Two walls of a gantry router stand 2400 mm apart, inner face to inner face, and a member across each end must keep their tops at that distance and the corners square against 2200 N of sideways drive force. At each end it meets a post 200 mm square that carries a beam 100 mm deep, whose top is the datum; the member may not rise above that, must leave the opening free from 295 mm below it, and has 140 mm of depth along the machine before the passing spindle. Forty are needed a year, and the frame is stress-relieved in a furnace once they are in place.

Square corners call for bending stiffness in the upright plane, not just for a strut. I choose S235 tube 200 mm high, 120 mm deep and 6 mm thick, sawn to 2400 mm and welded between the walls.

The height does two things. It makes the tube about five times as stiff as one 100 mm high, and its lower half reaches past the 100 mm beam, so it is welded directly to the post. A tie 100 mm high would hold only the beam's side. The underside stays 95 mm above the limit of the opening, and 20 mm remains toward the spindle.

Welding shuts the tube at both ends. An 8 mm vent in the middle of one upright side lets it breathe in the furnace; on the side, it collects no chips.

CAD program (CadQuery, mm):

```python
"""End tie. It lies along z, about its middle; y is up and x runs along the machine, toward its back. The top of the beams is at y = 100."""

import cadquery as cq

CLEAR_WIDTH = 2400
w, h, wall, r = 120, 200, 6, 12
HOLLOW_VENT = 8  # the shut tube breathes through it during stress relief

length = CLEAR_WIDTH

outside = (
    cq.Workplane("XY")
    .rect(w, h)
    .extrude(length / 2, both=True)
    .edges("|Z")
    .fillet(r)
)
inside = (
    cq.Workplane("XY")
    .rect(w - 2 * wall, h - 2 * wall)
    .extrude(length / 2, both=True)
    .edges("|Z")
    .fillet(r - wall)
)

# The vent of a sawn tube, in the wall that faces out.
vent = (
    cq.Workplane("YZ", origin=(w / 2, 0, 0))
    .circle(HOLLOW_VENT / 2)
    .extrude(-wall)
)

result = outside.cut(inside).cut(vent)
```
